Behind the ankle motor of a small two-legged robot, a second support must carry the free end of the ankle axis. Please design it.

Datum: the point on the foot plate's top face under the axis. The axis runs fore and aft, 18.5 mm up. An M3 x 12 screw forms the pivot, with its head in front. A lock nut clamps a washer of 7 mm and a sleeve of 5 mm diameter against this part's rear face. The leg plate turns on that sleeve, 1 mm behind the face.

The foot plate is 3 mm thick, with a 3 mm sole glued to its underside. It has two slots, 4.75 x 3.25 mm, centred 8.25 mm to either side of the datum, and an M3 x 10 screw coming up between them. The motor's case ends 8.5 mm in front of the part's rear face.

The pivot gets up to 4.3 N sideways when the hip turns at stall, and up to 3.4 N of weight. Indoor use, 4,000 a year.

The sideways 4.3 N acts 18.5 mm above the foot, a moment of 80 N mm. On a base 21 mm wide, tipping about one edge, that pulls on the screw in the middle with 80 / 10.5 = 7.6 N, far less than the 100 N or so that one M3 screw clamps with. So a single plate of 3 mm extruded acrylic, cut by laser, is enough. It leaves 5.5 mm to the motor for the pivot screw's head.

The top is a half circle of 10.5 mm radius about the pivot. The 3.2 mm hole only passes the screw, since the leg turns on the sleeve and not on this plate, so the laser's own cut will do.

At the foot, two tabs 4.5 mm wide and 2.7 long take the side load into the slots. A T-slot holds the M3 nut, and its 7.8 mm depth clears the 7 mm of screw that comes through the foot plate. The tabs' inner roots have round nicks against cracking.

The part in CadQuery (millimetres):

```python
"""Rear upright, drawn lying flat: y runs up from the foot plate's top face, and z forward from this part's rear face."""

import cadquery as cq

T, T_LIMIT = 3, 0.15  # extruded acrylic to ISO 7823-2, which holds 5%; cast sheet strays too far for the slots
TAB_L = T - 2 * T_LIMIT  # so that no tab lifts the sole off a thin foot plate
M3_HOLE = 3.2
NUT_POCKET_W, NUT_POCKET_H = 5.7, 2.6  # takes an ISO 4032 M3 nut
NUT_SEAT, STEM_DEPTH = 2.8, 7.8  # from the plate's shoulder
INNER_R = 0.25
LEAD_IN, RELIEF_R = 0.4, 0.4  # at the tip and the root of each tab
ANKLE_Z = 24.5
LEG_W = 21
LEG_TAB = 4.5
FOOT_TOP = 2 * T


def t_slot():
    """A screw's stem and its nut's pocket, running up from a shoulder at y = 0."""
    stem = cq.Workplane("XY").center(0, STEM_DEPTH / 2).rect(M3_HOLE, STEM_DEPTH).extrude(T)
    pocket = (
        cq.Workplane("XY")
        .center(0, NUT_SEAT + NUT_POCKET_H / 2)
        .rect(NUT_POCKET_W, NUT_POCKET_H)
        .extrude(T)
        .edges("|Z")
        .fillet(INNER_R)
    )
    return stem.union(pocket)


def tabs(pitch, width):
    """Two tabs, hanging from a shoulder at y = 0."""
    return (
        cq.Workplane("XY")
        .center(0, -TAB_L / 2)
        .rarray(pitch, 1, 2, 1)
        .rect(width, TAB_L)
        .extrude(T)
    )


def reliefs(pitch, width):
    """Round nicks in the shoulder at the tabs' inner roots, where acrylic would crack."""
    return (
        cq.Workplane("XY")
        .rarray(pitch - width - 2 * RELIEF_R, 1, 2, 1)
        .circle(RELIEF_R)
        .extrude(T)
    )


height = ANKLE_Z - FOOT_TOP
upright = (
    cq.Workplane("XY")
    .moveTo(-LEG_W / 2, 0)
    .lineTo(LEG_W / 2, 0)
    .lineTo(LEG_W / 2, height)
    .threePointArc((0, height + LEG_W / 2), (-LEG_W / 2, height))
    .close()
    .moveTo(0, height)
    .circle(M3_HOLE / 2)  # for the M3 pivot screw
    .extrude(T)
    .cut(reliefs(LEG_W - LEG_TAB, LEG_TAB))
    .union(tabs(LEG_W - LEG_TAB, LEG_TAB))
    .edges("|Z")
    .edges("<Y")
    .chamfer(LEAD_IN)
    .cut(t_slot())
)

result = upright
```
